- Needed: a cover for the data port in a drone's tail (USB-C socket and memory card), opened with a fingernail and never lost.
- The tail wall is an upright cylinder with 0.6 degrees of draft, 70.1 mm in outside radius at the port and about 1.7 mm thick.
- Datum: centre of the port opening, x sideways, z up.
- Opening: 18 wide x 9.4 mm high, corner radius 2.
- A 1.8 mm hole through the wall at x = 11.2, z = 1.7.
- Behind the wall a circuit board's upper face lies at z = -0.7; its edge is 4 mm inside the tail's outer surface.
- Room: 4 mm outside the wall; 10 mm inside it behind the small hole, above the board.
- Rain to IP43, frost.
- Yearly need: 12,000.

The opening is in a curved wall, so the flap is curved with it: 2 mm thick, standing about 0.4 mm proud of the tail. Silicone, compression moulded and parted along the bowed face, seals without a separate gasket.

The flap measures 18.5 x 9.9 mm, 0.25 mm a side over the opening. Its back is hollowed over 15.2 x 6.6 mm. What remains is a rim 1.65 mm wide that yields when pressed in, and the flap's back stays clear of the board.

A lip 8 mm wide near the lower edge stands about 1.7 mm out for a fingernail.

At the side a thin strap, 0.85 mm thick, lies on the wall and leads to a 1.6 mm stem with a 2.6 mm barb. The stem lets the flap come out about 4 mm, enough to leave the wall and swing aside. It runs above the board, and its barb clears the upper face by about 1 mm.

The barb tapers into a tail 15 mm long. A bare tip, 1.6 mm long and 1 mm thick at its end, would jam with 0.8 mm of it in the 1.7 mm wall, out of reach from inside. Tweezers catch the tail behind the wall as it comes in and draw it out through the open port, and it is cut off at the barb once that is through. The tail is as thick as the stem, 1.6 mm: it is pulled round the wall's edge, where a 1 mm one, with 0.8 mm² of silicone instead of 2.0, could tear.

The model, in CadQuery:

```python
"""Port flap. Over the USB-C socket and the card slot; its hollow back leaves a soft rim

Drawn in the drone's coordinates: x to the left, y aft, z up. The port's centre is at x = 0, z = 54.3, where the tail's outer face lies at y = 122.7.
"""

import cadquery as cq

TAIL_RADIUS, TAIL_CENTRE = 70, 52.6
PORT_HALF, PORT_LOW, PORT_HIGH = 9, 49.6, 59
TETHER_D = 1.6
TETHER_BARB = 2.6
TETHER_TRAVEL = 4
PULL_TAIL = 15  # it draws the barb through the wall, and is then cut off
FLAP_TETHER = (11.2, 56)
SQUEEZE = 0.25


def slab(x0, x1, z0, z1, y0, y1, radius=0):
    """A block from y0 to y1, with its corners rounded as seen from aft."""
    block = (
        cq.Workplane("XZ", origin=((x0 + x1) / 2, y1, (z0 + z1) / 2))
        .rect(x1 - x0, z1 - z0)
        .extrude(y1 - y0)
    )
    return block.edges("|Y").fillet(radius) if radius else block


def port(inset, y0, y1):
    """The port's opening, moved inward all round, from y0 to y1."""
    return slab(-PORT_HALF + inset, PORT_HALF - inset, PORT_LOW + inset, PORT_HIGH - inset, y0, y1, 2 - inset)


def tail(radius):
    """A cylinder about the tail's axis."""
    return cq.Workplane("XY", origin=(0, TAIL_CENTRE, 40)).circle(radius).extrude(30)


def tether(long):
    """A cover's stem, whose barb is pulled through a hole in the shell and keeps the opened cover there"""
    return [(0, 0), (TETHER_D / 2, 0), (TETHER_D / 2, -long), (TETHER_BARB / 2, -long), (TETHER_BARB / 2, -long - 0.4),
            (TETHER_D / 2, -long - 2), (TETHER_D / 2, -long - 2 - PULL_TAIL), (0, -long - 2 - PULL_TAIL)]


flap = port(-SQUEEZE, 118, 125).intersect(tail(TAIL_RADIUS + 0.5)).cut(tail(TAIL_RADIUS - 1.5))

x, z = FLAP_TETHER
strap = (
    slab(PORT_HALF - 1, x + 1.8, z - 1.6, z + 1.6, 118, 125, 1)
    .intersect(tail(TAIL_RADIUS + 1))
    .cut(tail(TAIL_RADIUS + 0.15))
)
stem = (
    cq.Workplane("XY", origin=(x, TAIL_CENTRE + TAIL_RADIUS - 0.4, z))
    .polyline(tether(2.4 + TETHER_TRAVEL))
    .close()
    .revolve(360, (0, 0), (0, 1))
)

result = (
    flap.union(strap)
    .union(stem)
    .cut(port(1.4, 118, TAIL_CENTRE + TAIL_RADIUS - 0.9))
    .union(slab(-4, 4, PORT_LOW + 0.4, PORT_LOW + 2, 122.5, 124.8))
)
```
